Behind each of the two largest joints of a welding robot's arm sits a round circuit board that needs a cover. Take the tops of three threaded M3 posts as datum; they stand on a 94 mm circle, 120° apart. The housing is 122 mm in diameter. Its rim is cut at 10°, lies 23.2 mm below the datum on the axis, and is lowest beside one of the posts. A soft seal needs 1.35 mm between the rims. The board's face is 6 mm below the datum, with plugs on it. The cover takes knocks and splashes but no working load, comes off for service, and must leave no screw head standing out. The arms need 400 a year.

This is a light, hollow shape that gets scuffed and replaced, so it is moulded in ABS, coloured right through. A cover machined from solid would waste most of the block.

The wall is 2.5 mm. The side tapers by 1° so that it leaves the mould, and the top edge is rounded to 5 mm. The lower edge is cut at 10°, parallel to the housing's rim and 1.35 mm above it. The posts stop the cap there, so the screws can't overpress the seal.

At each post the top is sunk 1.8 mm, with a 2.5 mm floor below. An M3 button head is 1.65 mm high and 5.7 mm across, so it sits just under the surface in the 6.4 mm recess. The holes are 3.4 mm. The screws go in dry, because thread locker can crack ABS.

The part in build123d (millimetres):

```python
"""Shoulder cap. z = 0 is the housing's front face; the tops of the three posts are at z = 153.7."""

import math
from dataclasses import dataclass
from functools import cache
from build123d import *

CAP_SLANT = 10
CAP_WALL = 2.5
CAP_EDGE = 5
CAP_DRAFT = 1
GASKET_GAP = 1.35
SEAT_L = 12
BAND_T = 2
GLUE_GAP = 0.05
DOWEL_GRIP = 0.02
SPIGOT_FIT = 0.02
REGISTER_STEP = 1
SHIM_T = 0.5
WEB_Z = -7
WAVE_HUB = 9
SPRING_T = 1.5
RETAINER_T = 1.2
GEAR_DOWEL_IN = 6
BRAKE_H = 13
RING_BASE = 4.5
POST_L = 22
BOARD_T = 1.6
READER_GAP = 3
CAP_POST_L = 6
POST_ANGLE = 60
MOTOR_LEAD_ANGLE = 160
WINDING_LEAD_ANGLE = 203
BRAKE_LEAD_ANGLE = 228
READER_LEAD_ANGLE = 322
MOTOR_HOLE = 13
CLEAR = {3: 3.4, 4: 4.5, 5: 5.5, 6: 6.6, 8: 9, 10: 11}


@dataclass(frozen=True)
class Coupling:
    """Where two links plug together: a spigot in a socket, a dowel, radial screws and a band over them."""

    name: str
    outside: float
    spigot: float
    screws: int
    screw: int
    screw_l: int
    dowel: int
    dowel_l: int

    seat = property(lambda c: c.outside - 2 * BAND_T)
    plug = property(lambda c: c.spigot - SPIGOT_FIT)
    dowel_hole = property(lambda c: c.dowel - DOWEL_GRIP if c.dowel > 2 else c.dowel + GLUE_GAP)  # the smallest is bonded in
    dowel_r = property(lambda c: (c.seat + c.spigot) / 4)
    angles = property(lambda c: [(k + 0.5) * 360 / c.screws for k in range(c.screws)])


LARGE = Coupling("Large", 114, 100, 20, 4, 12, 3, 8)


@dataclass(frozen=True)
class Family:
    """Bearings, brake, encoders and boards that joints of like size share"""

    name: str
    output: Coupling
    bearing: tuple  # rotor bearing: bore, outside, width
    bearing_no: int
    seal: tuple  # rotor seal: bore, outside, width
    stator: float
    rotor: tuple  # bore, outside
    end_turn: float
    shaft_bore: float
    shaft_shoulder: float
    flat: float
    circlip: tuple  # DIN 471: groove, outside, thickness
    disc_t: float
    tube: tuple  # outside, bore
    tube_seal: float
    tube_bearing: tuple  # bore, outside, width
    brake: tuple  # body, bolt circle
    post_r: float
    board: tuple  # outside, hole
    phase_d: float
    channel: float

    journal = property(lambda f: f.bearing[0] + 0.01)  # k5
    shaft_end = property(lambda f: f.bearing[0] - 1)
    flat_r = property(lambda f: f.shaft_end / 2 - f.flat)
    retainer = property(lambda f: (f.bearing[1] - 3.5, f.bearing[1] + 1.5, RETAINER_T))
    tube_thread = property(lambda f: f.tube[0] - 1)  # pitch 1
    reader_r = property(lambda f: f.tube[0] / 2 + 13)
    motor_hole = property(lambda f: polar((f.stator - 2 - MOTOR_HOLE) / 2 - 0.5, -MOTOR_LEAD_ANGLE))
    spread = property(lambda f: f.board[0] / 75)
    notches = property(lambda f: {0: 13, MOTOR_LEAD_ANGLE: round(4 * f.phase_d + 4), WINDING_LEAD_ANGLE: 5, BRAKE_LEAD_ANGLE: 6, READER_LEAD_ANGLE: 6})


ARM = Family("Arm", LARGE, (25, 37, 7), 6805, (28, 35, 4), 85, (36, 52), 4, 19, 28, 0.7, (22.9, 29, 1.2), 3, (17, 13), 35, (15, 21, 4), (70, 77), 47, (102, 26), 2.2, 9)


@dataclass(frozen=True)
class JointSize:
    """One size of joint. z runs from the housing's front face to the cap, and the side port points along x."""

    name: str
    family: Family
    barrel: float
    wall: float
    port: Coupling
    port_z: float
    rim_z: float
    blend: float
    gear: int  # strain-wave size
    ratio: int
    roller: tuple  # crossed-roller bearing: bore, outside, width
    roller_z: float
    hub_shoulder: float
    roller_lip: float
    cup: tuple  # flexspline: outside, length
    boss: tuple  # its boss: outside, thickness, bore, bolt circle
    boss_screws: tuple  # count, size, length
    spline: tuple  # circular spline: outside, width, bolt circle
    gear_screws: tuple  # count, size, length
    gear_dowel_l: int
    wave_w: float
    stack: float
    channel_x: float
    slot_z: float
    web_z: float = WEB_Z  # the floor of the output flange's recess

    reach = property(lambda j: j.barrel / 2 + SEAT_L + 1)
    roller_end = property(lambda j: j.roller_z + j.roller[2])
    clamp_z = property(lambda j: j.roller_end + SHIM_T)
    register = property(lambda j: j.spline[0] + REGISTER_STEP)
    cup_z = property(lambda j: j.roller_end + j.family.disc_t)
    nose_z = property(lambda j: j.cup_z + 2.5)
    gear_z = property(lambda j: j.cup_z + j.cup[1])
    spline_z = property(lambda j: j.gear_z - j.spline[1])
    shield_z = property(lambda j: j.gear_z + j.family.seal[2])
    front_bearing_z = property(lambda j: j.shield_z + 1)
    retainer_z = property(lambda j: j.front_bearing_z + j.family.bearing[2])
    stack_z = property(lambda j: j.retainer_z + 3)
    wall_z = property(lambda j: j.stack_z + j.stack + j.family.end_turn + 1)
    spring_z = property(lambda j: j.wall_z + j.family.bearing[2])
    back_z = property(lambda j: j.spring_z + SPRING_T)
    ring_z = property(lambda j: j.back_z + BRAKE_H + 0.5)
    output_ring_z = property(lambda j: j.ring_z + RING_BASE + 0.5)
    reader_z = property(lambda j: j.back_z + POST_L)
    board_z = property(lambda j: j.reader_z + BOARD_T + READER_GAP)
    cap_seat_z = property(lambda j: j.board_z + BOARD_T + CAP_POST_L + CAP_WALL)
    top_z = property(lambda j: j.cap_seat_z + 1.8)
    cam_z = property(lambda j: j.gear_z - 1 - j.wave_w)
    wave_z = property(lambda j: j.cam_z - WAVE_HUB)
    gear_grip = property(lambda j: 1.7 * j.gear_screws[1] + 0.4)
    gear_head_z = property(lambda j: j.clamp_z - j.gear_grip + j.gear_screws[2])
    dowel_depth = property(lambda j: j.spline_z - GEAR_DOWEL_IN + j.gear_dowel_l + 1 - j.shield_z)
    rim = property(lambda j: Pos(0, 0, j.rim_z) * Rot(0, -CAP_SLANT, 0))
    board = property(lambda j: Pos(0, 0, j.board_z + BOARD_T) * FLIP)


SHOULDER = JointSize("Shoulder", ARM, 122, 4, LARGE, 66, 130.5, 6, 32, 120, (60, 90, 13), 5, 68, 80, (82, 44), (52, 5, 26, 38), (8, 8, 20), (110, 20, 100), (12, 5, 70), 35, 12.5, 26, 51.5, 71, -11)
UP, DOWN = (Align.CENTER, Align.CENTER, Align.MIN), (Align.CENTER, Align.CENTER, Align.MAX)
FLIP = Rot(180, 0, 0)


def hole(d, depth):
    Cylinder(d / 2, depth, align=DOWN, mode=Mode.SUBTRACT)


def polar(r, angle):
    return r * math.cos(math.radians(angle)), r * math.sin(math.radians(angle))


def circle(d, count, start=None):
    """Points on a bolt circle; they straddle the x axis unless start says otherwise."""
    return [polar(d / 2, (180 / count if start is None else start) + k * 360 / count) for k in range(count)]


def on(points, z):
    return [Pos(x, y, z) for x, y in points]


def post_holes(f):
    return circle(2 * f.post_r, 3, POST_ANGLE)


def cap_body(j, wall=0):
    """The cap's outside, or with a wall its inside, before the rim is cut."""
    low = j.rim_z - j.barrel / 2 * math.tan(math.radians(CAP_SLANT)) - 2
    high = j.top_z - wall - low
    with BuildPart() as body:
        with Locations((0, 0, low)):
            Cone(j.barrel / 2 - wall, j.barrel / 2 - wall - high * math.tan(math.radians(CAP_DRAFT)), high, align=UP)
        fillet(body.edges().group_by(Axis.Z)[-1], CAP_EDGE - wall)
        if wall:
            with Locations(on(post_holes(j.family), j.cap_seat_z - CAP_WALL)):
                Cone(4.6, 4.8, 3, align=UP, mode=Mode.SUBTRACT)
    return body.part


def cap_holes(j):
    with Locations(on(post_holes(j.family), j.cap_seat_z)):
        Cone(3.2, 3.3, 3, align=UP, mode=Mode.SUBTRACT)
        hole(CLEAR[3], CAP_WALL)


@cache
def make_cap(j):
    with BuildPart() as cap:
        add(cap_body(j))
        add(cap_body(j, CAP_WALL), mode=Mode.SUBTRACT)
        split(bisect_by=Plane(j.rim).offset(GASKET_GAP), keep=Keep.TOP)
        cap_holes(j)
    return cap.part


result = make_cap(SHOULDER)
```
